A servo motor of about 26 kg drives a machining centre's axis by belt, and this part joins it to the machine and sets the belt's tension. Take the motor's flange face and shaft axis as datum. The flange has a pilot 114.28 in diameter and 3.2 high, and four M12 screws on a 200 circle at 45° that reach 14.5 mm past the face.

The machine offers four M10 bolts at x ±109.5, y ±84, and the motor must be able to shift at least 20 mm along x. The belt pulls 1470 N along x, 47.5 ahead of the flange. Its nearest edge runs 22.5 ahead, and the pulley is 80 across. Coolant splashes it. The machine leaves 300 x 220 mm for it, and 1,500 a year are needed.

The M12 screws reach only 14.5 mm past the flange, so with nuts the plate could be no more than about 4 mm thick. They need threads in the plate itself, and that favours steel. I laser cut S235 from 20 mm stock and mill both sides to 18, so the motor sits square and the belt's edge still clears by 4.5 mm. The screws get 14.5 mm of thread.

The bore is 114.4, 0.12 over the pilot, with a chamfer on the motor's side to lead it in. A laser can't hold that in 20 mm plate, so it cuts the bore 2 mm under, and the bore is finished to size after the faces are milled. The pulley passes through it, so the motor can be fitted or withdrawn with its pulley on once the belt is off.

Level slots, 35 x 11, let an M10 bolt travel 25 mm. Only friction holds along them: 1470 N at 0.15 needs 9.8 kN, or 2.5 kN per bolt, which M10 gives easily. At 270 x 200 the plate leaves 8 mm beyond the slots' ends. Paint protects it from coolant, but the bore, the threads and the clamped faces are masked: a coat of 0.06 would fill the bore's play, and paint under the bolts would creep and slacken them. The bare bore is greased when the motor is fitted.

The model, in CadQuery:

```python
"""Mounting plate.

The shaft's axis is z. The motor's flange face lies at z = 18, and the pulley's side of the plate at z = 0.
"""

import math
import cadquery as cq

LEAD = 0.5  # lead-in chamfers
PILOT_D = 114.3
MOUNT_PCD = 200
MOUNT_XY = MOUNT_PCD / 2 * math.cos(math.radians(45))
PLATE_W, PLATE_H, PLATE_T, PLATE_R, PLATE_BORE = 270, 200, 18, 2, PILOT_D + 0.1
PLATE_SLOT_X, PLATE_SLOT_Y, PLATE_SLOT_L, PLATE_SLOT_W = 109.5, 84, 35, 11


def pinwheel(x, y):
    return [(x, y), (-y, x), (-x, -y), (y, -x)]


MOUNT_HOLES = pinwheel(MOUNT_XY, MOUNT_XY)
PLATE_SLOTS = [(i * PLATE_SLOT_X, j * PLATE_SLOT_Y) for i in (-1, 1) for j in (-1, 1)]


plate = (
    cq.Workplane("XY")
    .box(PLATE_W, PLATE_H, PLATE_T, centered=(True, True, False))
    .edges("|Z")
    .fillet(PLATE_R)
    .faces(">Z")
    .workplane(origin=(0, 0, PLATE_T))
    .hole(PLATE_BORE)
)
plate = plate.faces(">Z").edges(cq.selectors.RadiusNthSelector(-1)).chamfer(LEAD)
plate = (
    plate.faces(">Z")
    .workplane(origin=(0, 0, PLATE_T))
    .pushPoints(PLATE_SLOTS)
    .slot2D(PLATE_SLOT_L, PLATE_SLOT_W)
    .cutThruAll()
)
plate = (
    plate.faces(">Z")
    .workplane(origin=(0, 0, PLATE_T))
    .pushPoints(MOUNT_HOLES)
    .hole(12)
)

result = plate
```
